Under each of a small quadcopter's four motors hangs a round pod. This part closes the pod from below and takes the knock when the drone lands on something hard.
- Datum: motor axis, z 0 at the cap's lowest face, z up.
- The pod's flat underside is at z 2.3, 17.5 mm across. Its floor is 2.4 mm thick, and the motor's base on top has threads 2 mm deep.
- Three M1.6 x 5 motor screws come up from below at radius 5.8 mm, at 60, 180 and 300 degrees. Heads: 3.2 mm across, 1.3 mm high. They must not stand proud.
- A strut leaves the pod at 0 degrees. Its underside begins at radius 9.1 mm, z 1.5, and rises outward at 22 degrees.
- Landing load: 30 N upward.
- 200,000 a year, outdoors.

The screw's length sets the section. The heads need 1.3 mm, so the counterbores are 1.4 mm deep and 3.5 mm wide. That leaves 0.9 mm of cap under each head. With the pod's 2.4 mm, 5 − 3.3 = 1.7 mm of thread is left for the motor's 2 mm: a good grip without bottoming.

The cap therefore needs no fixings of its own, and its upper face bears on the pod all round. A 30 N knock on the round body, outside the recess in its middle, goes straight through it in compression, so plain moulded ABS will do there.

The outside tapers from 17.5 mm at the pod to 17.3 mm, with a 0.6 mm radius round the lower edge. A 5.6 mm wide recess cores out the middle and leaves a 1.1 mm floor, so that the visible face does not sink there. A knock in the middle bends this floor, a disc of 2.8 mm radius held at its edge: 30 N on a spot 1 mm across gives 3 × 30 / (2π × 1.1²) × 1.35 × ln(2.8 / 0.53) = 27 MPa, which ABS bears. The cap ends at this round side all the way round, 0.4 mm short of where the strut's underside begins.

A lug below the strut, out to 12 mm radius, would fail the landing load. 30 N on its end, 3.3 mm out from the cap's side, gives 99 N mm on a section 6.4 mm wide and 1.1 mm thick: 77 MPa, where ABS yields at about 40, and it would yield before it could rest on a strut 0.6 mm above its end. It would hold nothing, so the cap has none.

CAD program (CadQuery, mm):

```python
"""Pod cap."""

import math
import cadquery as cq

WALL = 1.1  # floor under the middle recess
POD_R = 8.8
POD_SEAM_Z = 11.4
POD_CAP_Z = 9.1
MOTOR_SCREW_R = 5.8
MOTOR_SCREW_D = 1.6
MOTOR_SEAT_Z = 10.5
TUBE_D = 5


def slope(degrees):
    return math.tan(math.radians(degrees))


def screws(z):
    """Workplane at height z with a point on each motor screw."""
    return cq.Workplane("XY", origin=(0, 0, z)).polarArray(MOTOR_SCREW_R, 60, 360, 3)


def make_pod_cap():
    height, seat = POD_SEAM_Z - POD_CAP_Z, MOTOR_SEAT_Z - POD_CAP_Z
    cap = (
        cq.Workplane("XY")
        .circle(POD_R - 0.3 / 2)
        .extrude(height, taper=-2.5)
        .faces("<Z")
        .edges()
        .fillet(0.6)
    )
    recess = (
        cq.Workplane("XY", origin=(0, 0, WALL))
        .circle((TUBE_D + 0.6) / 2)
        .extrude(height + 1 - WALL, taper=-3)
    )
    seats = screws(-1).circle(3.5 / 2 + (seat + 1) * slope(0.5)).extrude(seat + 1, taper=0.5)
    holes = screws(seat).circle((MOTOR_SCREW_D + 0.3) / 2).extrude(height - seat)
    return cap.cut(recess).cut(seats).cut(holes)


result = make_pod_cap()
```
